- This part closes the top of a small quadcopter's frame and carries its video transmitter.
- Datum: centre of the transmitter, on the part's underside; nose toward -y.
- It rests on four 5 mm posts with M3 threads at (±11.4, -23.6) and (±11, 28.5) mm. The screw heads are 5.5 mm across.
- The transmitter, 29 x 30 mm and 22 g, hangs below on four M2 threads, 20 x 20 mm, 2.8 mm deep. It runs warm.
- At the rear, an antenna mount slides in from astern between the posts. Its keel is 12.4 mm wide, 1.5 mm deep, and reaches forward to y = 26.
- Worst case: a crash at 10 m/s, stopped in 30 mm. That is 1,670 m/s², so 37 N from the transmitter.
- Outdoors, dry. Weight matters more than anything else here.
- 300 a year.

A flat sheet is enough: 7075-T6, 1.5 mm, drilled and routed.

- The plate bears the crash. Taking 37 N at mid-span between posts 52 mm apart gives 480 N mm. The weakest section is at the window, two strips of 3.3 mm, and sees about 195 MPa; 7075-T6 yields at about 480. A stop two and a half times as hard would bend it.
- The 20 mm window takes out 1.3 g and leaves the middle of the warm transmitter open to the air. It still leaves 3 mm of metal to each M2 hole.
- The outline follows the screws: ears of 3.5 mm round the posts, lobes out to x = 15 beside the transmitter's holes, and a neck between them.
- The rear notch is at least 13 mm wide between the ears, so the mount's keel slides in and is held sideways. At 1.5 mm the plate is as thick as the keel is deep, so the keel ends flush.
- The front end has a notch of the same width.

The model, in CadQuery:

```python
"""Top plate."""

import cadquery as cq

M2_CLEAR, M3_CLEAR = 2.2, 3.2
STACK = 20  # mates with 20 x 20 flight stacks and video transmitters
FRONT_POST = (11.4, -23.6)
REAR_POST = (11, 28.5)
TOP_T = 1.5
TOP_WINDOW = 20
TOP_HALF = 13.3
TOP_LOBE = (15, 7.5, 14.5)  # x, and from y to y
TOP_NECK = (11.3, 17.5)
TOP_NOTCH = (6.5, 13.3)
TOP_EAR = 3.5
STACK_HOLES = [(x * STACK / 2, y * STACK / 2) for x in (-1, 1) for y in (-1, 1)]
POSTS = [(s * x, y) for x, y in (FRONT_POST, REAR_POST) for s in (-1, 1)]


def outline(corners):
    """A sketch from corners (x, y, radius)."""
    points = [c[:2] for c in corners]
    sketch = cq.Sketch().polygon(points + points[:1])
    for x, y, radius in corners:
        if radius:
            sketch.reset().vertices(cq.selectors.NearestToPointSelector((x, y, 0))).fillet(radius)
    return sketch.reset()


def both_sides(corners):
    """The corners of one side, followed by their mirror images."""
    return corners + [(-x, y, r) for x, y, r in reversed(corners)]


def end(post, way):
    """From the waist over the lobe and the neck, round the post's ear into the notch."""
    x, y = post[0] + TOP_EAR, abs(post[1])
    corners = [(TOP_HALF, TOP_LOBE[1] - 1.2, 1.5), (TOP_LOBE[0], TOP_LOBE[1] + 0.6, 2), (TOP_LOBE[0], TOP_LOBE[2] - 1, 2.5), (TOP_NECK[0], TOP_LOBE[2] + 1, 2.5),
               (TOP_NECK[0], y - TOP_EAR - 1, 2.5), (x, y - 2, 3), (x, y + TOP_EAR, 3.2), (TOP_NOTCH[0] + 1, y + TOP_EAR, 3.2), (TOP_NOTCH[0], y - TOP_EAR, 8), (*TOP_NOTCH, 2)]
    return [(cx, way * cy, r) for cx, cy, r in corners]


result = (
    cq.Workplane("XY")
    .placeSketch(outline(both_sides(end(FRONT_POST, -1)[::-1] + end(REAR_POST, 1))))
    .extrude(TOP_T)
    .faces(">Z")
    .workplane(origin=(0, 0, 0))
    .hole(TOP_WINDOW)
    .pushPoints(POSTS)
    .hole(M3_CLEAR)
    .pushPoints(STACK_HOLES)
    .hole(M2_CLEAR)
)
```
